Inside a robot's elbow, a motor drives a hollow reducer through one pair of gears. Please design the larger gear, which sits on the reducer's input sleeve.

Zero is the sleeve's 88 mm shoulder; measure away from the reducer.
- Sleeve: 80.05 mm across, ground, with a key 10 mm wide that stands 3 mm out of it. It is hollow and carries the cables, so it must stay as it is.
- Pinion: 22 teeth, module 2, 20°, from -2 to 19, on an axis 100 mm away.
- The casing's floor and the next bearing begin at 21. The chamber is 168 mm across.

The sleeve takes up to 90 Nm, reversing, at about 1,070 rpm, in grease. Its play shows at the robot's hand. One per robot, so 1,000 a year.

Module 2 at 100 mm centres gives 78 teeth. The tips are 160 mm across and leave 4 mm to the chamber's wall.

I make it a plain ring, 18 mm wide. It sits against the shoulder and ends 3 mm short of floor and bearing. The pinion is wider on both sides, so the full width works. There is 35 mm of metal between bore and tooth root, so a separate hub would add nothing but length.

The bore is 80 mm on an 80.05 sleeve. This press fit centres the gear and takes out the play that a key alone would let through. The keyway, 10 wide and 3.3 deep, is there for the torque peaks.

At 90 Nm the teeth carry 90 / 0.078 = 1,150 N. The steel is 16MnCr5, turned from tube, broached, hobbed, case-hardened and ground.

The model, in build123d:

```python
"""J3 centre gear. The sleeve's shoulder, the brief's zero, is at z = -24, and away from the reducer is -z."""

import math
from collections import namedtuple
from build123d import *

Z = Vector(0, 0, 1)
Round = namedtuple("Round", "outside inside edge cords nose", defaults=((), 0.5, (), ()))
Gear = namedtuple("Gear", "module teeth start end blank key")  # key: (width, depth from the axis)
KEYWAY_CORNER = 0.25
PRESSURE_ANGLE, BACKLASH = 20, 0.12


def spur(module, teeth, start, end, inside, key=None, hubs=()):
    rim = (module * (teeth + 2), start, end)
    return Gear(module, teeth, start, end, Round(sorted([rim, *hubs], key=lambda step: step[1]), inside, 0.4), key)


J3_GEAR = spur(2, 78, -42, -24, [(80, -42, -24)], (10, 43.3))


def across(way, level=0):
    """The plane square to an axis, with its sketch in (x, y), (x, z) or (y, z)."""
    if abs(way.Z):
        return Plane.XY.offset(level)
    return Plane.XZ.offset(-level) if abs(way.Y) else Plane.YZ.offset(level)


def polar(radius, angle):
    return radius * math.cos(math.radians(angle)), radius * math.sin(math.radians(angle))


def evenly(count, first=0):
    return [first + 360 * k / count for k in range(count)]


def corners(length, width, u=0, v=0):
    return [(u + a * length / 2, v + b * width / 2) for a, b in ((-1, -1), (1, -1), (1, 1), (-1, 1))]


CUT = Mode.SUBTRACT


def outline(plane, points, corner=0, inset=0):
    with BuildSketch(plane) as sketch:
        turning = sum(a[0] * b[1] - a[1] * b[0] for a, b in zip(points, [*points[1:], points[0]]))
        Polygon(*(points if turning > 0 else points[::-1]), align=None)
        if inset:
            offset(amount=-inset, kind=Kind.INTERSECTION)
        if corner:
            fillet(sketch.vertices(), corner)
    return sketch.sketch


def prism(way, points, start, end, corner=0, inset=0, mode=Mode.ADD):
    extrude(outline(across(way, start), points, corner, inset), end - start, dir=way, mode=mode)


def spun(profile):
    """A profile of (radius, z), turned about z."""
    return Solid.revolve(Face(Wire.make_polygon([(r, 0, z) for r, z in profile])), 360, Axis.Z)


def revolved(profile, places=(Location(),), mode=Mode.ADD):
    add([spun(profile).moved(place) for place in places], mode=mode)


def contour(steps, edge, side):
    """(radius, z) along steps, with a lead-in on each edge that stands out. side: 1 outside, -1 in a bore."""
    points = []
    for k, (d, start, end) in enumerate(steps):
        for z, other, way in ((start, k - 1, 1), (end, k + 1, -1)):
            drop = side * (d - steps[other][0]) / 2 if 0 <= other < len(steps) else math.inf
            pair = [(d / 2 - side * edge, z), (d / 2, z + way * edge)] if drop > 1.5 * edge else [(d / 2, z)]
            points += pair[::way]
    return points


def section_of(shape):
    """The outside and the inside of a turned piece, both with z rising."""
    outside, inside = contour(shape.outside, shape.edge, 1), contour(shape.inside, shape.edge, -1)
    start, end = outside[0][1], outside[-1][1]
    if shape.nose:
        d, tip, foot = shape.nose
        outside = [(d / 2, tip), (outside[1][0], foot), *outside[2:]] if tip < foot else [*outside[:-2], (outside[-2][0], foot), (d / 2, tip)]
    if not inside:
        return outside, [(0, start), (0, end)]
    d, _, floor = shape.inside[-1]
    return outside, inside if floor == end else [*inside[:-2], (d / 2, floor), (0, floor), (0, end)]


def half_gap(module, teeth, radius):
    """Half the angle of the gap between two involute teeth at a radius, in degrees."""
    pitch, pressure = module * teeth / 2, math.radians(PRESSURE_ANGLE)
    roll = math.acos(min(pitch * math.cos(pressure) / radius, 1))
    return math.degrees((math.pi * module / 2 + BACKLASH) / (2 * pitch) + math.tan(roll) - roll - math.tan(pressure) + pressure)


def keyway(key, start, end, mode=CUT):
    prism(Z, corners(key[1], key[0], key[1] / 2), start, end, KEYWAY_CORNER, mode=mode)


gear = J3_GEAR

module, teeth = gear.module, gear.teeth
pitch, step = module * teeth / 2, 360 / teeth
root, tip = pitch - 1.25 * module, pitch + module
first = max(root, pitch * math.cos(math.radians(PRESSURE_ANGLE)))
flank = [(r, step / 2 - half_gap(module, teeth, r)) for r in (root, first, pitch, tip)]
edges = []
for middle in evenly(teeth):
    back, front = ([(*polar(r, middle + side * half), gear.start) for r, half in flank] for side in (-1, 1))
    edges += [Edge.make_three_point_arc(*side[1:]) for side in (back, front)]
    edges += [Edge.make_line(*side[:2]) for side in (back, front) if first > root]
    edges += [Edge.make_line(back[-1], front[-1]), Edge.make_line(front[0], (*polar(root, middle + step - flank[0][1]), gear.start))]
outside, inside = section_of(gear.blank)
with BuildPart() as wheel:
    revolved([(0, outside[0][1]), *dict.fromkeys((min(r, root - 1), z) for r, z in outside), (0, outside[-1][1])])
    extrude(Face(Wire(edges)), gear.end - gear.start, dir=Z)
    revolved([(0, inside[0][1]), *inside, (0, inside[-1][1])], mode=CUT)
    if gear.key:
        keyway(gear.key, inside[0][1], inside[-1][1])

result = wheel.part
```
